A battery cartridge slides into an earthed metal bay, and its front needs a face that passes 1.5 l/s of air, limits radio interference and touches the bay above and below. Measure from the case's centreline, front and underside (x, y, z). The case is 43 mm high, 64.5 mm wide inside, with inner faces at z 2.5 and 40.5; the bay's walls are 0.4 mm beyond its outside, and it may shift by that much. Floor and roof have 2 mm pegs at (±18.5, 3.5) and windows 7.4 mm wide at x ±9 and ±27, y 12.5 to 27.5. Ribs rise from the floor at x -16 to -12.5, and from both at -5.5 to 5.5 and 21 to 24, from y 2 back. A 4.6 x 11.4 mm latch tongue passes through at x 14.9, mid-height, and moves 4.5 mm left; a 4.4 x 3 mm lens passes at x -27.4, z 6.2. The yearly need is 30,000.

One piece of 0.3 mm half-hard stainless 304 can be grille, earth and spring together. A progressive die pierces, trims and bends it at this volume.

- Thirty-six vents, 4.1 mm wide, open about 740 mm², so the air leaves at 2 m/s. The webs between them are at least 1.25 mm, four times the thickness.
- Flanges at top and bottom take the pegs in 2.3 mm holes. Notches clear the ribs.
- Eight fingers, 4.7 mm wide, stand 1.9 mm proud of the case. With the case against the opposite wall they are still pressed by 1.1 mm.
- Fully flattened, a finger with a rigid root would see 3 x 193,000 x 0.3 x 1.95 / (2 x 15.5²) = 705 MPa, under the 760 MPa yield of half-hard strip. The flange's give lowers it.
- The tips turn back into the windows at 30 degrees, so the bay's edge can't catch them.
- The tongue's slot is 9.7 mm wide: tongue, travel and 0.6 mm of play.

The model, in FreeCAD:

```python
"""Shield."""

import math
import FreeCAD as App
import Part
from FreeCAD import Vector

height = 43
floor = 2.5
mid = height / 2
play = 0.1
sheet, bend_r, shield_w, shield_h, shield_y = 0.3, 0.6, 64.3, 35.4, 0.5
shield_z, fold = floor + 2 * play, bend_r + sheet
flange_w, flange_y = 63.3, 6
vent_x, vent_pitch, vent_w, vent_cols, vent_r = -27.4, 5.35, 4.1, 11, 0.3
row_pitch, vent_h, top_vent_h = 6.85, 5.5, 4
slot_h = row_pitch + vent_h
tall_x, tall_w, tall_gap, side_lip, side_lip_h, foot_lip = 25.6, 4.6, 0.5, 2.8, 9.5, 1.5
notch_w, notch_h = 0.7, 21
finger_xs, finger_w, finger_tip_w, taper_before = [18 * (k - 1.5) for k in range(4)], 4.7, 2.5, 1.5
knee_y, crest_y, finger_angle, finger_r = 12.7, 21.5, 30, 2.5
tip_y, tip_angle = 26.5, 30  # the tip dips into its window, so that the bay's edge cannot get under it
peg_x = 18.5
peg_y = 3.5
peg_hole = 2.3
notch_y = 1.7
travel = 4.5
slider_x = 2
tongue_x = 14.9
tongue_w = 4.6
stop_x = slider_x - travel
stop_w = 3
guide_xs = (4, 22.5)
guide_w = 3
spring_fitted = 16
spring_x = slider_x - spring_fitted
seat_x = spring_x - 0.25
seat_w = 3.5
pipe_z = 6.2
pipe_w = 4.4
pipe_h = 3
finger_turn, tip_turn = math.radians(finger_angle), math.radians(tip_angle)
crest_z = shield_z - (crest_y - knee_y) * math.tan(finger_turn)
yz_plane = App.Rotation(Vector(1, 1, 1), 120)  # turns x to y, y to z and z to x


def shield_openings():
    """Each opening with rounded corners in the shield's face: x, z, width, height."""
    column = [vent_x + vent_pitch * k for k in range(vent_cols)]
    holes = [(x, mid + row_pitch + (row_pitch - vent_h + top_vent_h) / 2, vent_w, top_vent_h) for x in column]
    holes += [(x, mid - 1.5 * row_pitch, vent_w, vent_h) for x in column]
    holes += [(x, mid + s * row_pitch / 2, vent_w, vent_h) for x in column[:7] for s in (-1, 1)]
    holes += [(tongue_x - travel / 2 + play, mid, tongue_w + travel + 6 * play, slot_h + 0.2)]  # for the slider's tongue
    return holes + [(vent_x, pipe_z, pipe_w + 3 * play, pipe_h + 3 * play)]


def flange_notches():
    """Where the spring's seat, the end stop and the latch guides pass the flanges: x, width."""
    left, right = stop_x - stop_w, guide_xs[0] + guide_w / 2
    return [(x, w + 0.8) for x, w in ((seat_x, seat_w), ((left + right) / 2, right - left), (guide_xs[1], guide_w))]


def finger_path():
    """The outer face of a lower finger, in y and z."""
    return [(flange_y, shield_z), (knee_y, shield_z), (crest_y, crest_z), (tip_y, crest_z + (tip_y - crest_y) * math.tan(tip_turn))]


def prism(points, z, length):
    """A closed outline in x and y, extruded upwards from z."""
    corners = [Vector(x, y, z) for x, y in points]
    return Part.Face(Part.makePolygon(corners + corners[:1])).extrude(Vector(0, 0, length))


def rounded(box, axis):
    """The box with its edges along the axis rounded."""
    edges = [e for e in box.Edges if abs(e.tangentAt(e.FirstParameter).dot(axis)) > 0.99]
    return box.makeFillet(vent_r, edges)


def folded(points, radius, across, origin=Vector(0, 0, 0), rotation=yz_plane):
    """A strip of the shield's sheet, centred on the plane; points give the face on its right-hand side, radius the inside of its bends."""
    front = [Vector(x, y, 0) for x, y in points]
    normals = [Vector(a.y - b.y, b.x - a.x, 0).normalize() for a, b in zip(front, front[1:])]
    back = [
        p + (m + n) * (sheet / (1 + m.dot(n)))
        for p, m, n in zip(front, normals[:1] + normals, normals + normals[-1:])
    ]
    strip = prism([(p.x, p.y) for p in front + back[::-1]], -across / 2, across)
    for p, q, m, n in zip(front[1:-1], back[1:-1], normals, normals[1:]):
        inner, outer = (q, p) if m.cross(n).z > 0 else (p, q)
        for corner, r in ((inner, radius), (outer, radius + sheet)):
            edges = [e for e in strip.Edges if e.CenterOfMass.distanceToPoint(corner) < 1e-5]
            strip = strip.makeFillet(r, edges)
    strip.Placement = App.Placement(origin, rotation)
    return strip


finger_outline = prism(
    [(s * w / 2, y) for s in (1, -1) for w, y in [(finger_w, 0), (finger_w, crest_y - taper_before), (finger_tip_w, tip_y + 0.1)][::s]],
    -floor - 1,
    2 * (floor + 1),
)
finger = folded(finger_path(), finger_r, finger_w).common(finger_outline)

shield = folded([(shield_y, mid), (shield_y, shield_z), (flange_y, shield_z)], bend_r, flange_w)
shield = shield.fuse(
    Part.makeBox(shield_w, sheet, shield_h / 2, Vector(-shield_w / 2, shield_y, mid - shield_h / 2))
)
for x in finger_xs:
    shield = shield.fuse(finger.translated(Vector(x, 0, 0)))

for x in (-peg_x, peg_x):
    shield = shield.cut(Part.makeCylinder(peg_hole / 2, 2 * floor, Vector(x, peg_y, 0)))
for x, w in flange_notches():
    notch = Part.makeBox(w, flange_y, 2 * floor, Vector(x - w / 2, notch_y, 0))
    shield = shield.cut(rounded(notch, Vector(0, 0, 1)))
shield = shield.fuse(shield.mirror(Vector(0, 0, mid), Vector(0, 0, 1)))

openings = [
    rounded(Part.makeBox(w, 1, h, Vector(x - w / 2, 0, z - h / 2)), Vector(0, 1, 0))
    for x, z, w, h in shield_openings()
]
openings.append(Part.makeBox(tall_w, 1, slot_h, Vector(tall_x - tall_w / 2, 0, mid - slot_h / 2)))
openings.append(Part.makeBox(2 * notch_w, 1, notch_h, Vector(shield_w / 2 - notch_w, 0, mid - notch_h / 2)))
shield = shield.cut(openings)

x, z = tall_x + tall_w / 2 - fold, mid - slot_h / 2 + fold  # two lips, turned in from the tall slot
side = folded(
    [(x, shield_y + side_lip), (x, shield_y), (x + 2 * fold, shield_y)],
    bend_r,
    side_lip_h,
    Vector(0, 0, mid + (slot_h - side_lip_h) / 2 - tall_gap),
    App.Rotation(),
)
foot = folded(
    [(shield_y + foot_lip, z), (shield_y, z), (shield_y, z - 2 * fold)],
    bend_r,
    tall_w - 2 * tall_gap,
    Vector(tall_x, 0, 0),
)

result = shield.fuse(side).fuse(foot).removeSplitter()
Part.show(result)
```
